In this UPS a deck above the batteries carries the chokes. Loaded, it weighs 95 kg; 800 a year.

Positions are x/y in mm from the middle and the battery bay's front, where the deck begins. Side walls: 442 apart, 5.1 holes at y 64, 304, 544, 14 below the deck's top. Eight chokes: 0, ±160/139, 309, 479, except 0/479; M5 screws from above, ±47/±62 from each middle. Static bypass, M5: ±35/410, 548. Ring-core plate, M5: −140, −70/650. Capacitors, M12 studs: ±35, ±105, ±175/618. Ribs, 420 long, brace it below at y 54, 224, 394, 564. An M5 earthing screw enters from the rear at x 166, 14 below the top.

Cartridges below, at x ±55.5 and ±166.5, end 28 under the deck's top. Their catches, 6.6 high, must stop against the deck's front; their tails and a key, 8 wide and up to 8 high, must pass.

The deck has to carry 95 kg and also stop the cartridges beneath it. It is a shallow tray turned upside down, of 2 mm galvanised steel, punched, tapped and folded, with 24 mm lips on all four sides.

The side lips take three rivets each: 95 × 9.81 / 6 = 155 N a rivet on average. The ribs brace the sheet between them.

The front lip ends 4 mm above the cartridges, so the 6.6 mm catches meet it with 2.6 mm of overlap. Four notches in its edge, 12 mm wide and 5 mm high, open the way to 9 mm above the cartridges. The tails and keys pass there with 2 mm at each side.

Chokes, bypass and ring-core plate screw into M5 threads in the sheet, so they can be lowered in and fixed from above with nobody holding nuts below. The capacitors' studs pass through 13 mm holes.

CAD program (CadQuery, mm):

```python
"""Choke deck. Origin: level with its top, in the middle, 26 in front of its front edge; so y here is the brief's y plus 26."""

import cadquery as cq

SHEET_T = 2
LIP, LIP_HOLE = 24, 14  # usual flange, and its holes from the outer face
CORNER_GAP = 0.5  # between the flanges of a folded corner
CLEAR = {3: 3.4, 4: 4.5, 5: 5.5, 6: 6.6, 8: 9, 12: 13}  # clearance holes by thread
RIVET_HOLE = 4.9
BAY = 221  # half the clear width between the inner walls
BAY_PLAY = 0.5
SPAN = BAY - BAY_PLAY
BAY_Y = 26
DECK_END = 690
RIVET_Y = (90, 330, 570)
BOND_X = 166  # earthing screw in the rear lip
CART_PITCH = 111
CART_X = [(k - 1.5) * CART_PITCH for k in range(4)]
CATCH_NOTCH = (12, 5)
CHOKE_SCREW = (47, 62)
CHOKE_X, CHOKE_Y = 160, (165, 335, 505)  # columns: rectifier, battery, inverter
FILM_X = [(k - 2.5) * 70 for k in range(6)]
FILM_Y = 644
BYPASS_SINK_L = 110
RING_AT = (-105, 730)
RING_SCREW_PITCH = 70


def around(middle, length):
    return (middle - length / 2, middle + length / 2)


def corners(wide, high, at=(0, 0)):
    return [(u, v) for u in around(at[0], wide) for v in around(at[1], high)]


def channel(wide, length, wings):
    """A sheet along Y with a square flange down each side. wings: how far their straight part outruns the bend at each end."""
    base = cq.Workplane("XY", origin=(0, 0, -LIP))
    inside = (
        base.box(wide - 2 * SHEET_T, length, LIP - SHEET_T, centered=(True, True, False))
        .edges("|Y and >Z")
        .fillet(SHEET_T)
    )
    legs = (
        base.rarray(wide - SHEET_T, 1, 2, 1)
        .rect(SHEET_T, length + 2 * wings)
        .extrude(LIP - 2 * SHEET_T)
    )
    return (
        base.box(wide, length, LIP, centered=(True, True, False))
        .edges("|Y and >Z")
        .fillet(2 * SHEET_T)
        .cut(inside)
        .union(legs)
    )


CHOKES = [(x, y) for y in CHOKE_Y for x in (-CHOKE_X, 0, CHOKE_X) if x or y != CHOKE_Y[-1]]  # the static bypass takes the ninth place
BRACKET_SCREW_X = (-35, 35)
BRACKET_SCREWS = [(x, y) for x in BRACKET_SCREW_X for y in around(CHOKE_Y[-1], BYPASS_SINK_L + 2 * LIP_HOLE)]
CHOKE_SCREWS = [spot for at in CHOKES for spot in corners(2 * CHOKE_SCREW[0], 2 * CHOKE_SCREW[1], at)]
RING_PLATE_SCREWS = [(x, DECK_END - LIP_HOLE) for x in around(RING_AT[0], RING_SCREW_PITCH)]

# folded sheet
wide, deep = 2 * SPAN, DECK_END - BAY_Y
bend = 2 * SHEET_T
sides = channel(wide, deep - 2 * bend, bend)
ends = channel(deep, wide - 2 * bend, SHEET_T - CORNER_GAP).rotate((0, 0, 0), (0, 0, 1), 90)
deck = sides.union(ends).translate((0, (BAY_Y + DECK_END) / 2, 0))

# holes in the flanges
rivets = (
    cq.Workplane("YZ", origin=(-BAY, 0, 0))
    .pushPoints([(y, -LIP_HOLE) for y in RIVET_Y])
    .circle(RIVET_HOLE / 2)
    .extrude(2 * BAY)
)
bond = (
    cq.Workplane("XZ", origin=(0, DECK_END, 0))
    .center(BOND_X, -LIP_HOLE)
    .circle(5 / 2)  # tapped M5
    .extrude(SHEET_T)
)
# pass the catches' tails and the keys of the cartridges below
notches = (
    cq.Workplane("XY", origin=(0, 0, -LIP))
    .pushPoints([(x, BAY_Y + SHEET_T / 2) for x in CART_X])
    .rect(CATCH_NOTCH[0], SHEET_T)
    .extrude(CATCH_NOTCH[1])
)
deck = deck.cut(rivets).cut(bond).cut(notches)

# holes in the deck
screws = (
    cq.Workplane("XY")
    .pushPoints(CHOKE_SCREWS + BRACKET_SCREWS + RING_PLATE_SCREWS)
    .circle(5 / 2)  # tapped M5
    .extrude(-SHEET_T)
)
films = (
    cq.Workplane("XY")
    .pushPoints([(x, FILM_Y) for x in FILM_X])
    .circle(CLEAR[12] / 2)
    .extrude(-SHEET_T)
)
deck = deck.cut(screws).cut(films)

result = deck
```
